A pool cleaner's outlet tube leans forward at 45 degrees. A free wheel round its top meets walls before any other part but the soft hose, and rolls along them. Datum: top of the collar's flange, positive up the tube; it lies 240 mm ahead of the steering axis.

- Collar: 63 mm flange at 0; groove 48.4 mm from 0 to 2.2; above it a 51.8 mm edge; journal 52.1 mm from 12.5 to 24.5; lead-in to 49 mm at 29.
- Hose cuff: 46 mm, through the middle from 15 mm up; its front corner is 296 mm ahead of the steering axis.
- The floor disc reaches 218 mm ahead.
- At most 320 mm across.
- Wall contact: 35 N, horizontal, at the rim.
- Pushed on by hand; removable.
- Sun, chlorinated water. 40,000 a year.

The rim is 268 mm across, in a plane 19 mm above the flange. It reaches 350 mm ahead of the steering axis, well past disc and cuff.

Five spokes and a second ring of 133 mm carry it, all in a UV-stabilised impact copolymer of PP, since plain PP turns brittle in the sun. It flexes and snaps without cracking. The price is strength. Of 35 N, 25 N bends the wheel out of its plane. Were the spokes 5.4 mm high and 6 mm wide at 58 mm radius, one alone would see 25 × 72 / 17.2 mm³ = 105 MPa there, and three sharing it 35 MPa. The copolymer yields at about 25 MPa, so they would be 40% over it and stay bent. They are therefore 12 mm high and 6.4 mm wide there, and taper toward the rim. Stiffer spokes share less, but even one alone sees 25 × 72 / 90.5 mm³ = 20 MPa, and about the same at most anywhere from hub to rim. Midway between two spokes a 6 mm rim would see about 35 × 153 / 8 / 21.2 mm³ = 32 MPa; this one is 8 mm thick, which brings that to 13 MPa. So thick a rim cools slowly in the mould and may show sink marks, and so still more may the spokes where they meet the hub and the second ring, about 9 mm wide and 12 mm high. Short knocks must still be tested.

The hub runs on the journal with 0.3 to 0.4 mm a side. Six slots part its foot into fingers. Three have barbs that overlap the collar's edge by 1.2 mm; the other three are plain, which eases the push. The barbs catch squarely, so taking the wheel off by prising them outward is to be tested. The rings' plane is the mould's parting.

CAD program (FreeCAD, mm):

```python
"""Deflector wheel. z runs up the tube; the brief's datum, the top of the collar's flange, is at z = 340."""

import math
import FreeCAD as App
import Part
from FreeCAD import Vector

DRAFT = math.tan(math.radians(0.6))
NECK_TOP = 337
COLLAR_FLANGE_T = 3
WHEEL_BEAD_R, WHEEL_BEAD_Z, WHEEL_GROOVE_R, HUB_BARB = 25.9, 342.2, 24.2, 1.2
WHEEL_Z = 359
OUTER_RING_R, OUTER_RING_D, INNER_RING_R, INNER_RING_D, HUB_RING_R = 130, 8, 64, 5.4, 28.4
SPOKES = 5
# Spoke: rows of (radius, half width, half height). Each is higher than wide, so that the loft doesn't twist; at the hub they clear its slots.
SPOKE = [(27.5, 5.6, 6), (31, 4.6, 6), (34, 4.2, 6), (58, 3.2, 6), (60.5, 3.3, 6), (62.5, 4.4, 6), (65.5, 4.4, 6), (67.5, 3.2, 5.9),
         (70, 2.9, 5.8), (97, 2.4, 4.7), (106, 4, 4.6), (122, 2.8, 4), (125, 3.1, 3.8), (129, 3.4, 3.5)]
HUB_BORE_R, HUB_WALL, HUB_FROM, HUB_TO = WHEEL_BEAD_R + 0.35, 1.9, NECK_TOP + COLLAR_FLANGE_T - 0.05, 369.5
HUB_SLOTS, HUB_SLOT_W, HUB_SLOT_L, HUB_SLOT_TURN = 6, 7.5, 12.5, 4
PLAIN_FINGERS, FINGER_LEAD = 3, 0.4  # every other finger of the hub has no barb

ORIGIN, AXIS_Z = Vector(0, 0, 0), Vector(0, 0, 1)


def outline(points):
    """A face through (radius, z) corner points. A point given as a list is the middle of an arc."""
    ring = [Vector(point[0], 0, point[1]) for point in (*points, points[0])]
    edges = []
    for k, point in enumerate(points):
        if isinstance(point, list):
            edges.append(Part.Arc(*ring[k - 1:k + 2]).toShape())
        elif not isinstance(points[(k + 1) % len(points)], list):
            edges.append(Part.LineSegment(*ring[k:k + 2]).toShape())
    return Part.Face(Part.Wire(edges))


def turned(points, angle=360):
    """A solid of revolution about z through (radius, z) points."""
    return outline(points).revolve(ORIGIN, AXIS_Z, angle)


def hub_bore():
    barb, catch = WHEEL_BEAD_R - HUB_BARB, WHEEL_BEAD_Z - 0.2
    return [(HUB_BORE_R + (HUB_TO - catch) * DRAFT, HUB_TO), (HUB_BORE_R, catch), (barb, catch), (barb + 0.02, catch - 0.9), (barb + 0.9, HUB_FROM)]


def hub_slots():
    """The slots that part the foot of the hub into six fingers."""
    half = HUB_SLOT_W / 2
    corners = [(-half - 0.4, -1), (half + 0.4, -1), (half - 0.4, HUB_SLOT_L), (0.4 - half, HUB_SLOT_L)]
    points = [Vector(HUB_BORE_R - 4, y, HUB_FROM + z) for y, z in corners]
    slot = Part.Face(Part.makePolygon(points + points[:1])).extrude(Vector(8, 0, 0))
    return [slot.rotated(ORIGIN, AXIS_Z, 360 / SPOKES / 2 + HUB_SLOT_TURN + 360 / HUB_SLOTS * k) for k in range(HUB_SLOTS)]


def finger_relief():
    """The room that leaves one finger of the hub plain, with a lead-in in place of the barb."""
    catch = hub_bore()[1][1]
    relief = turned([(WHEEL_GROOVE_R, HUB_FROM), (HUB_BORE_R + FINGER_LEAD, HUB_FROM), (HUB_BORE_R, catch), (WHEEL_GROOVE_R, catch)],
                    360 / HUB_SLOTS)
    return relief.rotated(ORIGIN, AXIS_Z, 360 / SPOKES / 2 + HUB_SLOT_TURN)


def make_wheel():
    skin = HUB_BORE_R + HUB_WALL
    hub = turned([(skin, HUB_FROM), (skin + 0.3, WHEEL_Z - 2.5), [HUB_RING_R + 2, WHEEL_Z], (skin + 0.3, WHEEL_Z + 2.5),
                  (skin + 0.1, HUB_TO), *hub_bore()])

    rings = []
    for r, d in ((OUTER_RING_R, OUTER_RING_D), (INNER_RING_R, INNER_RING_D)):
        circle = Part.makeCircle(d / 2, Vector(r, 0, WHEEL_Z), Vector(0, -1, 0))
        rings.append(Part.Face(Part.Wire(circle)).revolve(ORIGIN, AXIS_Z, 360))

    sections = []
    for r, wide, high in SPOKE:
        ellipse = Part.Ellipse(Vector(r, 0, WHEEL_Z + high), Vector(r, -wide, WHEEL_Z), Vector(r, 0, WHEEL_Z))
        sections.append(Part.Wire(ellipse.toShape()))
    spoke = Part.makeLoft(sections, True, True)
    spokes = [spoke.rotated(ORIGIN, AXIS_Z, 360 / SPOKES * (k + 0.5)) for k in range(SPOKES)]

    wheel = hub.multiFuse(rings + spokes).removeSplitter()
    wheel = wheel.cut(hub_slots())
    relief = finger_relief()
    wheel = wheel.cut([relief.rotated(ORIGIN, AXIS_Z, 360 / PLAIN_FINGERS * k) for k in range(PLAIN_FINGERS)])
    return wheel.removeSplitter()


result = make_wheel()
Part.show(result)
```
